Behind a welding robot's elbow a wire feeder of 6.5 kg rides on a shelf that is welded to an upright steel plate, 86 mm wide and 150 mm high. The feeder's weight lies about 75 mm out from the plate, and for hard stops allow three times gravity. Its four M6 screws come from below, 21 and 69 mm out from the plate and 18 mm either side of the middle. They sit in insulating bushes 8.4 mm across, whose 22 mm flanges bear on the shelf's underside. The feeder's own foot starts 5 mm from the plate and is 78 mm long and 70 mm wide. The shelf's top lies 3 mm below the plate's upper edge. 300 a year.

Three times gravity gives 6.5 × 9.81 × 3 = 190 N, or 14 N·m at the weld. A flat shelf would nod, so it is a channel of 3 mm steel sheet, 80 mm wide and 148 mm long, with its sides turned down. One side deepens to 103 mm at the plate. Taken alone it has 3 × 103² / 6 = 5300 mm³ there, so the stress is below 3 MPa and the shelf is stiff. The other side is only 55 mm deep. Bent first, it is lower than the channel is wide and clears the punch when the deep side is bent. The underside stays open for a key to the feeder's screws, and the flat between the bends has room for the 22 mm flanges. The holes are 9 mm for the bushes. Laser and press brake need no tooling, and the shelf is coated after welding.

The part in CadQuery (millimetres):

```python
"""Feeder shelf. A bent channel whose sides deepen toward the back plate that it is welded to.

z is up. The plate's face is x = -87, its middle y = -15 and its upper edge z = 116; the shelf runs from it toward -x.
"""

import cadquery as cq


def four(u, v, at=(0, 0)):
    """The corners of a rectangle."""
    return [(at[0] + a * u, at[1] + b * v) for a, b in ((1, 1), (-1, 1), (-1, -1), (1, -1))]


PAD_X = -82
BRACKET_T = 5
SHELF_T = 3
SHELF_TOP = 113
SHELF_Y = (-55, 25)
SHELF_SIDE = [(-235, 84), (-205, 58), (-205, 40), (-160, 10), (PAD_X - BRACKET_T, 10)]  # its lower edge
SHELF_FAR_SIDE = [*SHELF_SIDE[:2], (SHELF_SIDE[-1][0], SHELF_SIDE[1][1])]  # shallower, to clear the punch
FEEDER_SCREWS = four(24, 18, (-132, -15))
BUSH_HOLE = 9


def block(x0, x1, y0, y1, z0, z1):
    return cq.Workplane("XY", origin=(x0, y0, z0)).box(x1 - x0, y1 - y0, z1 - z0, centered=False)


(y0, y1), t, back, front = SHELF_Y, SHELF_T, SHELF_SIDE[0][0], SHELF_SIDE[-1][0]
inside = block(back, front, y0 + t, y1 - t, 0, SHELF_TOP - t).edges("|X and >Z").fillet(t)
shelf = (
    cq.Workplane("XZ", origin=(0, y1, 0))
    .polyline([*SHELF_SIDE, (front, SHELF_TOP), (back, SHELF_TOP)])
    .close()
    .extrude(y1 - y0)
    .edges("|X and >Z")
    .fillet(2 * t)
    .cut(inside)
    .cut(block(back, front, y1 - 2 * t, y1, 0, SHELF_FAR_SIDE[-1][1]))
    .faces(">Z")
    .workplane(origin=(0, 0, SHELF_TOP))
    .pushPoints(FEEDER_SCREWS)
    .hole(BUSH_HOLE)
)

result = shelf
```
